- Protects a quadcopter's motor from walls and branches, and is one of its four landing feet. The aircraft weighs 1.8 kg: 4.4 N a foot at rest, far more in a hard landing.
- Datum: motor axis at the deck's upper face; x points outward along the arm, z up. Ground is at z = -23.
- The deck is 6 mm thick. Its square corner has edges 15 mm from the axis and an 8 mm radius.
- The motor's base stands on the deck, 4.5 mm high and within 10.7 mm of the axis; its leads leave inward, toward -x.
- The motor's bell turns, 29 mm across, from z = 6.8 to 18.3. Blades sweep above z = 21.3.
- Two M3 motor screws come from below at (5.66, ±5.66). Each has a metal bush, 2 mm long: a 5.6 mm spigot against the deck, then a 6.6 mm flange 0.6 mm thick.
- An antenna rod with 4 mm end caps may pass parallel to either deck edge, 12.3 mm out from the axis, at z = -10.5.
- 40,000 a year, the same at all corners.

It has to yield and recover, so it is TPU, and one injection mould serves all four corners.

A pocket the shape of the deck's corner lets it slide on from outside. The motor screws then hold it, but only through the bushes' flanges: they trap 1.4 mm of TPU while the metal carries the clamping force, so creep cannot loosen the motor.

In front of the bell stands a wall about 6 mm thick at its nose, with at least 1.1 mm of air to the bell. It stops at z = 19, under the blades. Below the deck the body tapers into a foot that reaches z = -23, with rounded edges.

Two 4.2 mm eyes cross beneath the deck, one along each edge, so any corner can guide the rod and its 4 mm caps. In the mould these take pins, and the pocket takes a slide. The outside parts at its widest line and drafts 1° or more from there on most of its faces. At the two rear tips, beside the deck, it drafts only about 0.4° over 11 mm of height, which soft TPU forgives.

CAD program (CadQuery, mm):

```python
"""Bumper."""

import math
import cadquery as cq

DECK = 23
FRAME_T = 6
COLLAR_D = 6.6
SPIGOT_D = 5.6
BUSH_L, BUSH_FLANGE_T, BUSH_PLAY = 2, 0.6, 0.1
DRAFT = 1
MOTOR_XY = 82.5
FRAME_HALF = 97.5
FRAME_CORNER = 8
MOTOR_PCD = 16
BUMPER_BELT_Z, BUMPER_TOP, BUMPER_BASE_Z, BUMPER_SEAT_Z = -9, 19, -13.8, BUSH_FLANGE_T - FRAME_T - BUSH_L
BUMPER_BELT = [(23.5, 0), (23.1, 2.8), (20.8, 5.8), (18.3, 9.6), (14.4, 14.4), (9.6, 18), (6.4, 19.8), (3.4, 22.4)]
BUMPER_CROWN = [(21, 0), (20.7, 2.6), (19.2, 5.4), (17.2, 9), (13.7, 13.7), (9.2, 17.3), (6.3, 19.1), (3.9, 21.5)]
BUMPER_BASE = [(20.2, 0), (19.9, 2.7), (18.5, 5.4), (16.6, 8.8), (13.2, 13.2), (9, 16.2), (6, 16.6), (3.5, 16.2)]
BUMPER_BACK, BUMPER_EAR_H, BUMPER_WALL_X, BUMPER_CHAMFER = 1, 3, 8.5, 1.1
BUMPER_ROOM_R = 15.8
BUMPER_LIP_R = 12
BUMPER_PLAY = 0.1
BUMPER_EYE_D = 4.2
BUMPER_EAR_Z, BUMPER_UNDERCUT = -7.8, [(9.4, 17), (9.8, 30), (0, 30), (0, 7.6)]  # the ears are shallower than the base
BUMPER_UNDERCUT_H = 10
BUMPER_COLLAR = [(11.3, 0), (18, 0), (18, BUMPER_EAR_H - 0.2), (13, 5.8), (11.5, 5.8)]  # rises from the ears round the motor's base
BUMPER_BELT_BLEND, FOOT_EDGE = 3, 0.8
FOOT = [(-13, 13.7, 12.8, 20, 8), (-15, 13.3, 10.8, 14.6, 8.6), (-18, 12.7, 8.4, 10.6, 8.6), (-DECK, 11.7, 6.2, 9, 8.2)]  # z, middle, length, width at the back and at the nose
DIPOLE_Y = 94.8
DIPOLE_Z = -10.5
SIDES = (-1, 1)
CORNERS = [(-1, -1), (1, -1), (1, 1), (-1, 1)]
MOTOR_HOLES = [(sx * MOTOR_PCD / 2 / math.sqrt(2), sy * MOTOR_PCD / 2 / math.sqrt(2)) for sx, sy in CORNERS]


def outline(corners, plane="XY", origin=(0, 0, 0)):
    """A closed wire with straight sides through corners (x, y) or (x, y, radius)."""
    points = [cq.Vector(c[0], c[1]) for c in corners]
    path = cq.Workplane(plane, origin=origin)
    for k, (corner, p) in enumerate(zip(corners, points)):
        radius = corner[2] if len(corner) > 2 else 0
        back, on = (points[k - 1] - p).normalized(), (points[(k + 1) % len(points)] - p).normalized()
        half = back.getAngle(on) / 2
        tangent = radius / math.tan(half)
        start = p + back * tangent
        path = path.lineTo(start.x, start.y) if k else path.moveTo(start.x, start.y)
        if radius:
            middle = p + (back + on).normalized() * (radius / math.sin(half) - radius)
            end = p + on * tangent
            path = path.threePointArc((middle.x, middle.y), (end.x, end.y))
    return path.close()


def revolved(profile):
    """The solid turned from a list of (radius, z) or (radius, z, corner radius)."""
    return outline(profile, "XZ").revolve(360, (0, 0, 0), (0, 1, 0))


def bumper_plan(points, z):
    curve = [(x, -y) for x, y in points[:0:-1]] + points
    x = BUMPER_BACK + abs(z - BUMPER_BELT_Z) * math.tan(math.radians(DRAFT))
    return (
        cq.Workplane("XY", origin=(0, 0, z))
        .spline(curve, parameters=list(range(len(curve))))
        .lineTo(x, curve[-1][1] - 1.2)
        .lineTo(x, curve[0][1] + 1.2)
        .close()
        .val()
    )


def bumper_pocket():
    """The room for the frame's corner."""
    back = BUMPER_BACK - 1
    tip = (FRAME_HALF - MOTOR_XY + BUMPER_PLAY) * math.sqrt(2)
    return outline([(back, back - tip), (tip, 0, FRAME_CORNER), (back, tip - back)]).extrude(-FRAME_T)


def bumper_eye(side):
    """A bore along one edge of the deck, below it. With one on each side, the same piece guides the antenna rod at any corner."""
    return (
        cq.Workplane("XZ", origin=(DIPOLE_Y - MOTOR_XY, 30, DIPOLE_Z))
        .circle(BUMPER_EYE_D / 2)
        .extrude(60)
        .rotate((0, 0, 0), (0, 0, 1), 45 * side)
    )


def make_bumper():
    """Slides over a corner of the frame, shields the bell and is the landing foot."""
    belt = bumper_plan(BUMPER_BELT, BUMPER_BELT_Z)
    bumper = cq.Workplane(obj=cq.Solid.makeLoft([belt, bumper_plan(BUMPER_CROWN, BUMPER_TOP + 1)], True))
    above = outline(
        [(-5, BUMPER_EAR_H), (BUMPER_WALL_X, BUMPER_EAR_H, 2), (BUMPER_WALL_X + 0.8, BUMPER_TOP - 5.5, 7), (16, BUMPER_TOP, 7), (30, BUMPER_TOP), (30, 30), (-5, 30)],
        "XZ",
        (0, 30, 0),
    ).extrude(60)
    bumper = bumper.cut(above)
    skin = bumper.faces("%BSPLINE").sort(lambda f: f.Area())[-1]
    bumper = skin.edges().filter(lambda e: e.BoundingBox().zmin > BUMPER_EAR_H - 0.1).chamfer(BUMPER_CHAMFER)

    bumper = bumper.union(cq.Workplane(obj=cq.Solid.makeLoft([belt, bumper_plan(BUMPER_BASE, BUMPER_BASE_Z)], True)))
    bumper = (
        bumper.edges()
        .filter(lambda e: abs(e.Center().z - BUMPER_BELT_Z) < 0.01)
        .sort(lambda e: e.Length())[-1]
        .fillet(BUMPER_BELT_BLEND)
    )

    sections = [
        outline([(sx * length / 2, sy * widths[sx > 0] / 2, 2.6) for sx, sy in CORNERS], origin=(x, 0, z)).val()
        for z, x, length, *widths in FOOT
    ]
    bumper = bumper.union(cq.Workplane(obj=cq.Solid.makeLoft(sections)))
    bumper = bumper.faces("<Z").edges().fillet(FOOT_EDGE)

    bumper = bumper.cut(revolved([(0, -1), (BUMPER_LIP_R, -1), (BUMPER_LIP_R, 0.7), (BUMPER_ROOM_R, 4.5), (BUMPER_ROOM_R + 0.3, BUMPER_TOP + 1), (0, BUMPER_TOP + 1)]))
    ears = cq.Workplane("XY", origin=(BUMPER_BACK + 0.3, -20, 0)).box(BUMPER_WALL_X - 1.5, 40, 10, centered=False)
    bumper = bumper.union(revolved(BUMPER_COLLAR).intersect(ears))
    bumper = bumper.cut(bumper_pocket())

    seats = cq.Workplane("XY", origin=(0, 0, BUMPER_SEAT_Z)).pushPoints([(x, y) for x, y in MOTOR_HOLES if x > 0])
    cone = cq.Solid.makeCone(
        COLLAR_D / 2 + BUSH_PLAY, COLLAR_D / 2 + 0.35, DECK + BUMPER_SEAT_Z, cq.Vector(0, 0, 0), cq.Vector(0, 0, -1)
    )
    bumper = bumper.cut(seats.circle((SPIGOT_D + BUSH_PLAY) / 2).extrude(-BUMPER_SEAT_Z - 1))
    bumper = bumper.cut(seats.eachpoint(lambda loc: cone.moved(loc), True))

    undercut = (
        outline(BUMPER_UNDERCUT, origin=(0, 0, BUMPER_EAR_Z - BUMPER_UNDERCUT_H))
        .offset2D(BUMPER_UNDERCUT_H * math.tan(math.radians(DRAFT)), "intersection")
        .extrude(BUMPER_UNDERCUT_H, taper=DRAFT)
    )
    bumper = bumper.cut(undercut).cut(undercut.mirror("XZ"))
    for side in SIDES:
        bumper = bumper.cut(bumper_eye(side))
    return bumper


result = make_bumper()
```
